We need the cross member that ties the front of a 72 kg robot mower's frame together and carries its four casters. Measure from the machine's centreline and from the top of the two fore-and-aft rails.

The rails are 30 mm wide, centred at 300 mm each side, and the beam rests on them. A flat frame plate lies on the beam, its underside 50 mm above the rails; its front edge reaches 420 mm each side. Caster and sensor brackets lie on that plate. Vertical M8 bolts clamp the stack on one line, at 20, 73, 113, 260 and 300 mm each side. Stay within 35 mm of that line ahead and 20 mm behind.

The worst load is 640 N upward from one caster, acting up to 108 mm ahead of the bolts. The beam lives outdoors in wet grass. We build 600 a year.

The load both bends the beam between the rails and twists it, because the casters stand ahead of the bolt line. A closed section suits both, so I use 6063-T6 box tube, 40 × 50 mm with 2 mm walls. The 50 mm side fills the height between rails and plate.

With 640 N at an inner caster, 93 mm from the centre, the bending moment is 640 × 207 × 393/600 = 87 N m. That gives about 22 MPa through the drilled section. The twist of 69 N m adds a shear of about 10 MPa.

The tube is sawn to 820 mm, so it supports nearly the whole front edge of the plate. Ten 9 mm holes go through both walls in a jig. M8 bolts would crush a hollow tube, so the lower wall is opened to 12.5 mm at each hole. A 12 mm spacer slips in there and bears against the upper wall.

The model, in CadQuery:

```python
"""Front beam."""

import cadquery as cq

TUBE_WALL = 2
BEAM_X = 410
BEAM_W = 40
BEAM_H = 50
SPACER = {5.3: 8, 6.6: 10, 9: 12}  # bore and outside of the spacers that keep bolts from crushing what is hollow
CASTERS_X = (-280, -93, 93, 280)
CASTER_BOLT = 20
SIDES = (1, -1)


def square_tube(w, h, length):
    """A tube along Y, standing on z = 0."""
    outer = cq.Workplane("XY").box(w, length, h).edges("|Y").fillet(3)
    inner = (
        cq.Workplane("XY")
        .box(w - 2 * TUBE_WALL, length, h - 2 * TUBE_WALL)
        .edges("|Y")
        .fillet(1)
    )
    return outer.cut(inner).translate((0, 0, h / 2))


BEAM_BOLTS_X = sorted([x + s * CASTER_BOLT for x in (*CASTERS_X, 0) for s in SIDES])
bolts = [(0, x) for x in BEAM_BOLTS_X]

result = (
    square_tube(BEAM_W, BEAM_H, 2 * BEAM_X)
    .copyWorkplane(cq.Workplane("XY"))
    .pushPoints(bolts)
    .circle(9 / 2)
    .cutBlind(60)
    .copyWorkplane(cq.Workplane("XY"))
    .pushPoints(bolts)
    .circle((SPACER[9] + 0.5) / 2)
    .cutBlind(12)
)
```
